Water cools a copper electrode through a thin tube that stands inside its bore; this piece closes the bore's lower end, holds the tube and lets the feed in. From the electrode's lower face upward, the bore has a G3/4 thread 20 mm deep, the tube (16 mm outside, 13 mm bore) starts at 8 mm, and the returning water leaves through a 21 mm side hole centred at 33 mm. A hose elbow with a G3/4 stud 12 mm long screws in from below. The water has 4 bar, the electrode's end face is 52 mm across inside its chamfer, and 1,200 pieces are needed a year.

Three jobs meet on one axis: a plug, a tube holder and a hose connection. Hexagon bar of 304L, 36 mm across flats, gives the spanner its grip without milling; the rest is turned. Across its corners the head measures 41.6 mm, so it sits wholly on the electrode's 52 mm face. Bare metal faces and parallel G3/4 threads don't hold water at 4 bar, and the part has no other seal, so both its threads go in with an anaerobic pipe-thread sealant for water. It cures slowly on stainless steel: the joints stand for its maker's full curing time before the water is let in. A joint that has been opened is cleaned and coated afresh.

The threaded nose is 16 mm long and ends 6.5 mm short of the side hole, so the return stays open. A seat in its top takes the tube to a shoulder 8 mm up, and the weld runs round the seat's mouth. The seat is bored to 16.2 mm, because a stock tube that measures 16.1 mm won't enter a seat of the tube's own 16 mm. With that play it's the shoulder that squares the tube, so the tube's end is cut square and held down on it for the weld. The way through is 13 mm, the same as the tube's bore. The head is 30 mm long because the elbow's thread, with its run-out, takes 21 mm of it. At that thread the wall is (36 − 26.4) / 2 = 4.8 mm.

The part in FreeCAD (millimetres):

```python
"""Lance plug."""

from math import cos, pi, radians, sin
import FreeCAD as App
import Part
from FreeCAD import Vector


def polar(radius, angle, z=0):
    return Vector(radius * cos(radians(angle)), radius * sin(radians(angle)), z)


def circle(diameter, count, z=0):
    """Points evenly spaced on a pitch circle."""
    return [polar(diameter / 2, 360 * k / count, z) for k in range(count)]


G34 = (26.44, 1.814)
LANCE_D, LANCE_BORE, LANCE_FLATS, LANCE_HEAD, LANCE_NOSE, LANCE_SEAT = 16, 13, 36, 30, 16, 8


def drill(shape, z, diameter, depth):
    return shape.cut(Part.makeCylinder(diameter / 2, depth, Vector(0, 0, z)))


def tap(shape, z, size, depth, pitch):
    """Blind threads, drilled three pitches deeper."""
    shape = drill(shape, z, size, depth)
    return drill(shape, z, round(size - pitch, 1), depth + 3 * pitch)


def hexagon(flats, z, height):
    corners = circle(flats / cos(pi / 6), 6, z)
    face = Part.Face(Part.makePolygon(corners + corners[:1]))
    return face.extrude(Vector(0, 0, height))


r = G34[0] / 2
piece = hexagon(LANCE_FLATS, -LANCE_HEAD, LANCE_HEAD)
piece = piece.multiFuse([
    Part.makeCylinder(11.5, 4),
    Part.makeCylinder(r, LANCE_NOSE - 1.5 - 4, Vector(0, 0, 4)),
    Part.makeCone(r, r - 1.5, 1.5, Vector(0, 0, LANCE_NOSE - 1.5)),
]).removeSplitter()
piece = drill(piece, -LANCE_HEAD, LANCE_BORE, LANCE_HEAD + LANCE_NOSE)
piece = drill(piece, LANCE_SEAT, LANCE_D + 0.2, LANCE_NOSE)  # a stock tube may measure 16.1
piece = tap(piece, -LANCE_HEAD, G34[0], 16, G34[1])  # this thread and the nose's go in with pipe-thread sealant

result = piece
Part.show(result)
```
